Two nitrogen inlets of a gas cabinet end in free-standing ports, and fitters will lean on them with spanners. Each needs a support on the panel behind. That makes 400 a year.

The tube is stainless, 6.35 mm, and runs upright with its axis 35 in front of the panel. The support sits about 47 below the port's tip. The panel is 8 mm aluminium with one M5 thread, 14 to the right of the tube's axis. Allow for a sideways push of 100 N at the tube. The support can be slipped over the tube before the end fittings are welded on, and it should let the tube slide lengthwise. Dry, exhausted air.

Since the clip can go on before the end fittings, it needs no split and no second screw: a closed eye is stronger and can't work loose. The eye is 6.5 mm, so the 6.35 tube slides but hardly rattles.

The shape is an L, milled from 6061 plate: a post 12 x 12 mm and 42 high, and a foot 4 mm thick that reaches 21 mm to the right. A 3 mm fillet eases the corner.

The single M5 screw lies 14 mm from the tube, clear of the post, with a 5.5 mm hole. Pushed to the right, the clip tips about the foot's end, 7 mm beyond the screw, and pulls on it with 500 N. Pushed to the left, the arm is 20 mm and the pull only 175 N. An M5 screw carries both. The foot is the weak spot: beside the hole, 6.5 x 4 mm of metal takes 3.5 N m, about 200 MPa against a yield near 275.

The model, in build123d:

```python
"""Tube clip. Stands on the panel; the tube runs along y, and goes through the eye before its gland is welded on."""

from build123d import *

CLEAR = {3: 3.4, 4: 4.5, 5: 5.5, 6: 6.6, 8: 9}  # clearance holes, ISO 273
PANEL_Y = 320
LINE_Y = 285  # the tube's axis
CLAMP_SCREW = 14
CLIP_W, CLIP_FOOT, CLIP_TOE, CLIP_JAW, CLIP_BLEND = 12, 4, 21, 7, 3
CLIP_EYE = 6.5
RIGHT, REAR, ABOVE = Vector(1, 0, 0), Vector(0, 1, 0), Vector(0, 0, 1)


def at(origin, z=ABOVE, x=None):
    """A place with its z axis along z and its x axis along x."""
    if x is None:
        x = REAR if abs(Vector(z).X) > 0.9 else RIGHT
    return Location(Plane(origin, x_dir=x, z_dir=z))


def outline(*corners, plane=Plane.XZ):
    with BuildSketch(plane) as sketch:
        Polygon(*corners, align=None)
    return sketch.sketch


rise, half = PANEL_Y - LINE_Y, CLIP_W / 2
side = outline((-half, 0), (CLIP_TOE, 0), (CLIP_TOE, CLIP_FOOT), (half, CLIP_FOOT), (half, rise + CLIP_JAW), (-half, rise + CLIP_JAW))
with BuildPart() as clip:
    extrude(side, amount=half, both=True)
    fillet(clip.edges().sort_by_distance((half, 0, CLIP_FOOT))[0], CLIP_BLEND)
    with Locations(at((0, 0, rise), REAR)):
        Hole(CLIP_EYE / 2)
    with Locations((CLAMP_SCREW, 0)):
        Hole(CLEAR[5] / 2)

result = clip.part
```
